Four posts hold the roof of a small quadcopter 25 mm above its bottom plate, two at the nose and two at the tail. Each is fixed by an M3 screw from either end, which reaches 5 to 5.5 mm into it. At most half of the battery's 52 N in a pull-up, 26 N, presses along one post. On the tail pair a plastic antenna holder slides down over the full height; the ribs in its sleeves are made to grip a 6 mm diameter. Every gram counts against flight time, and the shop needs 8,000 of these a year.

The holder sets the diameter at 6 mm and the plates set the length at 25 mm, so what is left to choose is weight and thread. Turned in 6061-T6 the post weighs 1.1 g. The same shape in steel would weigh 3.1 g, or 8 g more for the four.

Between the ends it is turned down to a 4.6 mm waist. That saves metal, and the holder's ribs then rub only on the two full-size ends. Short ramps of 0.7 mm lead from waist to end, so that the ribs ride up and don't catch.

A 2.5 mm hole runs right through and is tapped M3 for 7.5 mm from each end, at least 2 mm beyond the screw tips. The thread runs 1.3 mm into the waist and leaves 9.6 mm² there. At 26 N the stress is 2.7 MPa, so the screws and not the load decide its size. The ends have 0.3 mm chamfers.

CAD program (build123d, mm):

```python
"""Long standoff."""

from math import acos, radians, sin, tan
from build123d import *

LONG_STANDOFF = 25
STANDOFF_D, STANDOFF_WAIST, STANDOFF_END, STANDOFF_RAMP, STANDOFF_THREAD = 6, 4.6, 5.5, 0.7, 7.5
EDGE = 0.3  # chamfer round the outside of each end


def rounded(points, radius=0):
    """A face inside a polygon whose corners are rounded, each by its own radius or the common one."""
    corners = [Vector(p[0], p[1]) for p in points]
    ends, edges = [], []
    for k, (corner, point) in enumerate(zip(corners, points)):
        r = point[2] if len(point) > 2 else radius
        back, on = (corners[k - 1] - corner).normalized(), (corners[(k + 1) % len(corners)] - corner).normalized()
        half = acos(max(-1, back.dot(on))) / 2
        if r and half < radians(89.9):
            ends.append((corner + back * (r / tan(half)), corner + (back + on).normalized() * (r / sin(half) - r), corner + on * (r / tan(half))))
        else:
            ends.append((corner,))
    for here, following in zip(ends, ends[1:] + ends[:1]):
        if len(here) > 1:
            edges.append(Edge.make_three_point_arc(*here))
        edges.append(Edge.make_line(here[-1], following[0]))
    face = Face(Wire(edges))
    return face if face.normal_at().Z > 0 else -face


def turned(profile):
    """A solid of revolution about z from (radius, z) points."""
    with BuildPart() as solid:
        with BuildSketch(Plane.XZ):
            add(rounded(profile))
        revolve(axis=Axis.Z)
    return solid.part


length = LONG_STANDOFF

r, waist = STANDOFF_D / 2, STANDOFF_WAIST / 2
half = [(1.25, STANDOFF_THREAD), (1.5, STANDOFF_THREAD), (1.5, 0), (r - EDGE, 0), (r, EDGE), (r, STANDOFF_END), (waist, STANDOFF_END + STANDOFF_RAMP)]

result = turned(half + [(x, length - z) for x, z in reversed(half)])
```
